Inside the forearm tube of a robot, two cable couplers and a clamp for a 15 mm bundle need a holder that stays with the wrist when it is drawn 120 mm off the tube. The wrist's end face stands 4 mm into the tube. It has a cable opening 76 mm across, cut off straight 20 mm to one side of the axis, and two M4 threads 18 mm apart on the land beyond, 29 mm from the axis. The tube's bore is 84 mm and slides over everything. The couplers are 30 mm long and 14 mm high, stack on one another, and share two M3 screws 34 mm apart. The clamp takes one M5 screw and holds its bundle 10.5 mm above its seat and 18.5 mm to the side of its screw, which should bring it close to the axis. Loads are hand pulls on plugs. 300 a year.

I make an angle from 4 mm S235: laser cut, bent once, tapped and zinc plated. The short ear stands on the land beside the opening, and the tongue stands 112 mm out from it. Its tip is 116 mm from the flange, so drawing the wrist out by 120 mm bares all of it.

The tongue's face lies 12 mm from the axis, which puts the clamped bundle within 2 mm of the centre. The couplers sit near the middle of the tongue, 48 mm from the wrist's face, and leave 33 mm behind them for plugs and bends. The clamp is near the tip.

The tongue is 52 mm wide for the couplers' screws, but the ear only 34 mm. Its corners then lie at √(36² + 17²) = 39.8 mm and clear the 42 mm radius of the tube; at full width they would be at 44 mm and foul it.

The part in CadQuery (millimetres):

```python
"""Coupler bracket. Z is the tube's axis and runs into the tube from the flange, so the wrist's end face is at z = 4; X points to the land with the two threads."""

import cadquery as cq

CLEARANCE = {3: 3.4, 4: 4.5, 5: 5.5, 6: 6.6, 8: 9, 10: 11, 12: 13.5}

WRIST_PILOT = 4
TONGUE_THICK, TONGUE_AT, EAR_TIP, TONGUE_LONG, EAR_SCREWS = 4, 12, 36, 112, [(29, -9), (29, 9)]
COUPLER_Z = 52
COUPLER_SCREWS = [(0, -17), (0, 17)]
WRIST_CLIP_Z = 106
TRUNK_D = 22
BRANCH_D = 15
CLIP_SCREW = {TRUNK_D: 6, BRANCH_D: 5}

WRIST_CLIP = (-18, WRIST_CLIP_Z)
EAR_WIDTH, TONGUE_WIDTH, TONGUE_FLARE = 34, 52, (20, 32)


def tongue_outline(start):
    """From a height on the ear's width to the tongue's tip."""
    half = [
        (EAR_WIDTH / 2, start),
        (EAR_WIDTH / 2, TONGUE_FLARE[0]),
        (TONGUE_WIDTH / 2, TONGUE_FLARE[1]),
        (TONGUE_WIDTH / 2, WRIST_PILOT + TONGUE_LONG),
    ]
    return half + [(-y, z) for y, z in reversed(half)]


x, z, t, top = TONGUE_AT, WRIST_PILOT, TONGUE_THICK, WRIST_PILOT + TONGUE_LONG

tongue = (
    cq.Workplane("YZ")
    .polyline(tongue_outline(0))
    .close()
    .extrude(EAR_TIP + TONGUE_AT)
    .edges("|X and (not <Z)")
    .fillet(4)
)

bracket = (
    cq.Workplane("XZ")
    .polyline([(EAR_TIP, z), (EAR_TIP, z + t), (x + t, z + t), (x + t, top), (x, top), (x, z)])
    .close()
    .extrude(TONGUE_WIDTH, both=True)
)
bracket = bracket.edges("|Y").edges(cq.selectors.NearestToPointSelector((x + t, 0, z + t))).fillet(t)
bracket = bracket.edges("|Y").edges(cq.selectors.NearestToPointSelector((x, 0, z))).fillet(2 * t)
bracket = bracket.intersect(tongue)

ear_screws = cq.Workplane("XY").pushPoints(EAR_SCREWS).circle(CLEARANCE[4] / 2).extrude(z + t)
coupler_screws = (
    cq.Workplane("YZ")
    .pushPoints([(across, COUPLER_Z + up) for up, across in COUPLER_SCREWS])
    .circle(3 / 2)
    .extrude(x + t)
)
clip_screw = cq.Workplane("YZ").center(*WRIST_CLIP).circle(CLIP_SCREW[BRANCH_D] / 2).extrude(x + t)

result = bracket.cut(ear_screws).cut(coupler_screws).cut(clip_screw)
```
